- Carries stator, front bearing and grease seal of a robot joint's motor. z = 0 is the gear's rear face, and z runs away from the gear.
- Bulkhead: Ø52 bore from z = 0 to 5; flat seat from Ø71 to Ø76 at z = 8.5. In between, screw heads on Ø62 reach z = 8, and one 3 mm dowel at 11.25° reaches z = 11 and sets the angle.
- Seal 35 × 42 × 4 from z = 0.5; bearing 35 × 47 × 7 from z = 6.5, bonded.
- Stator Ø70 × 18 from z = 20, bonded; its windings are Ø66 and stand out 5 mm at each end.
- Rear plate: seats at z = 46 with a Ø70 spigot 2 mm long; two M2.5 screws on Ø75 at 90° and 260°.
- Four M4 bolts on Ø84 pass through this plate and clamp the casing with 10 kN.
- 900 a year.

Seal, bearing and stator must share one axis, and all their seats are round, so the casing is turned from 6061-T6 bar in two set-ups.

- The nose is Ø51.95, 0.05 mm under the bulkhead's bore. It holds the seal and the first part of the bearing.
- A Ø74 shoulder rests on the seat. Inside its broken edge the contact ring from Ø71 to Ø73.4 is 272 mm², so 10 kN presses it with 37 MPa. The screw heads end 0.5 mm below it.
- The stator's bore is 70.05 mm, for glue, and ends on a step that sets its depth. The wall beside it is 2 mm and carries 10,000 / 447 mm² = 22 MPa.
- The M2.5 threads don't fit in a 2 mm wall. The last 8.5 mm therefore widen to Ø79.5, still inside the clamp bolts.
- A 3.2 mm hole takes the dowel loosely: the nose centres, and the dowel only sets the angle.

The model, in FreeCAD:

```python
"""Large motor casing. The gear's rear face is at z = 31 here, so each level is 31 mm more than in the brief."""

import math

import FreeCAD as App
import Part
from FreeCAD import Vector

SEAM = 3
BREAK = 0.3  # broken edges
LEAD = 0.5  # lead-in of pilots and seats
PLAY = 0.05  # a pilot is so much under its bore
GLUE_GAP = 0.05  # on the diameter of a bonded seat
PITCH = {2.5: 0.45, 3: 0.5, 4: 0.7, 6: 1}
DOWEL = 3
FLANGE_T = 4  # output flange
GEAR_FACE = FLANGE_T - SEAM / 2
BULKHEAD_T = 5  # under the gear screws
HEAD_ROOM = 3.5  # for the gear screws' heads
SEAL_W = 4
COLLAR_H = 8.5  # at the rear of the motor casing
PLATE_SPIGOT = 2  # rear plate
PLATE_SCREW, PLATE_THREAD, PLATE_SCREW_ANGLES = 2.5, 5.5, (90, 260)  # uneven, so that the plate fits one way only

# The named sizes of the joint, and the levels along z that follow from them.
nose = 52
gear_w = 28.5
ring_pcd, ring_n = 62, 16
stator_od, stack, winding = 70, 18, 5
front_bearing = (35, 47, 7)
seal_od = 42

gear_back = GEAR_FACE + gear_w
seat = gear_back + BULKHEAD_T + HEAD_ROOM
casing_od = stator_od + 4
collar_od = stator_od + 9.5
plate_pcd = stator_od + 5
front_bearing_z = gear_back + SEAL_W + 2.5
floor = front_bearing_z + front_bearing[2] + LEAD
stack_z = floor + 1 + winding
casing_end = stack_z + stack + winding + 1 + PLATE_SPIGOT


def section(*points):
    """Half section in the XZ plane from (r, z) or (r, z, edge): an edge is a chamfer."""
    corners = [Vector(p[0], 0, p[1]) for p in points]
    outline = []
    for i, p in enumerate(points):
        corner = corners[i]
        if len(p) == 3:
            for neighbour in (corners[i - 1], corners[(i + 1) % len(corners)]):
                outline.append(corner + (neighbour - corner).normalize() * p[2])
        else:
            outline.append(corner)
    return Part.Face(Part.makePolygon(outline + [outline[0]]))


def at_angles(pcd, angles, z):
    return [Vector(pcd / 2 * math.cos(math.radians(angle)), pcd / 2 * math.sin(math.radians(angle)), z)
            for angle in angles]


def bores(shape, places, d, depth):
    for place in places:
        shape = shape.cut(Part.makeCylinder(d / 2, depth, place, Vector(0, 0, -1)))
    return shape


def tap_holes(shape, places, d, depth):
    """Tapped holes, drilled four pitches deeper than their thread."""
    shape = bores(shape, places, d, depth)
    return bores(shape, places, d - PITCH[d], depth + 4 * PITCH[d])


def motor_casing_section():
    pilot, r, front, stator = (nose - PLAY) / 2, casing_od / 2, gear_back + LEAD, (stator_od + GLUE_GAP) / 2
    lip, bearing, collar, under = seal_od / 2 - 1, front_bearing[1] / 2 + 0.015, collar_od / 2, casing_end - COLLAR_H
    return section(
        (seal_od / 2, front, LEAD), (pilot, front, LEAD), (pilot, seat), (r, seat, BREAK),
        (r, under), (collar, under, BREAK), (collar, casing_end, BREAK),
        (stator, casing_end, LEAD), (stator, stack_z), (stator - 1, stack_z), (stator - 1, floor),
        (bearing, floor, BREAK), (bearing, front_bearing_z),
        (lip, front_bearing_z), (lip, front + SEAL_W), (seal_od / 2, front + SEAL_W))


CASING_PIN_HOLE = DOWEL + 0.2  # the gear's dowel clocks the casing too

casing = motor_casing_section().revolve(Vector(0, 0, 0), Vector(0, 0, 1), 360)
casing = tap_holes(casing, at_angles(plate_pcd, PLATE_SCREW_ANGLES, casing_end), PLATE_SCREW, PLATE_THREAD)
casing = bores(casing, at_angles(ring_pcd, [180 / ring_n], floor), CASING_PIN_HOLE, floor - seat)

result = casing
Part.show(result)
```
